A monkey's neck restraint is a split plate, 9.5 mm thick, that slopes 18 degrees down to the front. Design the left rail that joins it to the chair's side wall; a mirrored one goes on the right. Two a year.

The datum is the rear screw; distances run forward along the slope, in the plate's mid-plane.

- Wall: 9.5 mm polycarbonate, outside the rail, with 4.5 mm holes at the datum and at 20 forward, 17 below. Its upright front edge crosses the mid-plane at 35; beyond it the rail's outer face is free for screw heads and fingers.
- Rear half plate: from -18 to 95, its edge 9.5 mm from the wall's inner face, with M4 threads in that edge at 0 and 70.
- Front half plate: from 95 to 205, 3.8 mm wider on each side, with an M4 thread in its edge at 120. It must slide 80 mm forward to let the head through, and be clamped shut by a thumb screw.

The animal can push up with 100 N per rail at 95. It should see out, and the rail gets washed.

The front plate has to slide but not lift, so its edge runs in a groove in the rail: 9.9 mm wide for the 9.5 mm plate, 4 mm deep, and open at the front. A 4.6 mm slot through the groove's floor lets the thumb screw travel its 80 mm.

One screw alone would let the rail pivot on the wall. So a cheek reaches down to 32 mm below the centre line and takes a second, tapped M4 hole, 26 mm from the first. The push loads it with 100 x 95 / 26.2 = 363 N, or 363 / (4 x 9.5) = 9.6 MPa on the plastic, which polycarbonate carries easily.

The rail is 24 mm high, which leaves 7 mm above and below the groove, and runs to 228 mm. It is routed from clear 9.5 mm polycarbonate, the plates' own thickness, which just fills the gap to the wall.

The model, in CadQuery:

```python
"""Left neck rail."""

import cadquery as cq

CLEAR = {2.5: 2.9, 3: 3.4, 4: 4.5, 5: 5.5, 6: 6.6, 8: 9}
SHEET = 9.5
NECK_ENDS = (-18, 228)
NECK_SPLIT = 95
NECK_RAIL = 24
NECK_CHEEK = (62, 32)
NECK_LOCK = (20, -17)
NECK_SCREW = 70
NECK_THUMB = 120
NECK_GROOVE, NECK_PLAY, NECK_SLOT, NECK_OPENS = 4, 0.2, 4.6, 80

NECK_RAIL_HOLES = [(0, 0), (NECK_SCREW, 0)]


def neck_rail_blank():
    top = NECK_RAIL / 2
    cheek = cq.selectors.BoxSelector((-1, -NECK_CHEEK[1] - 1, -1), (NECK_CHEEK[0] + 1, -top + 1, SHEET + 1))
    return (
        cq.Workplane("XY")
        .polyline([
            (NECK_ENDS[0], top),
            (NECK_ENDS[0], -top),
            (0, -NECK_CHEEK[1]),
            (NECK_CHEEK[0], -NECK_CHEEK[1]),
            (NECK_CHEEK[0], -top),
            (NECK_ENDS[1], -top),
            (NECK_ENDS[1], top),
        ])
        .close()
        .extrude(SHEET)
        .edges("|Z").edges(cheek).fillet(6)
        .edges("|Z and <X").fillet(3)
        .edges("|Z and >X").fillet(5)
    )


def make_left_neck_rail():
    """The front plate slides in its groove to let the head through; a thumb screw in the slot clamps it."""
    groove_start, groove_end = NECK_SPLIT - SHEET / 2 - 2, NECK_ENDS[1] + SHEET
    slot_start, slot_end = NECK_THUMB - NECK_SLOT / 2 - 1, NECK_THUMB + NECK_OPENS + 4 / 2
    return (
        neck_rail_blank()
        .faces(">Z").workplane(origin=(0, 0, SHEET))
        .pushPoints([((groove_start + groove_end) / 2, 0)])
        .slot2D(groove_end - groove_start, SHEET + 2 * NECK_PLAY)
        .cutBlind(-NECK_GROOVE)
        .pushPoints([((slot_start + slot_end) / 2, 0)])
        .slot2D(slot_end - slot_start, NECK_SLOT)
        .cutBlind(-SHEET)
        .pushPoints(NECK_RAIL_HOLES)
        .hole(CLEAR[4])
        .pushPoints([NECK_LOCK])
        .hole(4)
    )


result = make_left_neck_rail()
```
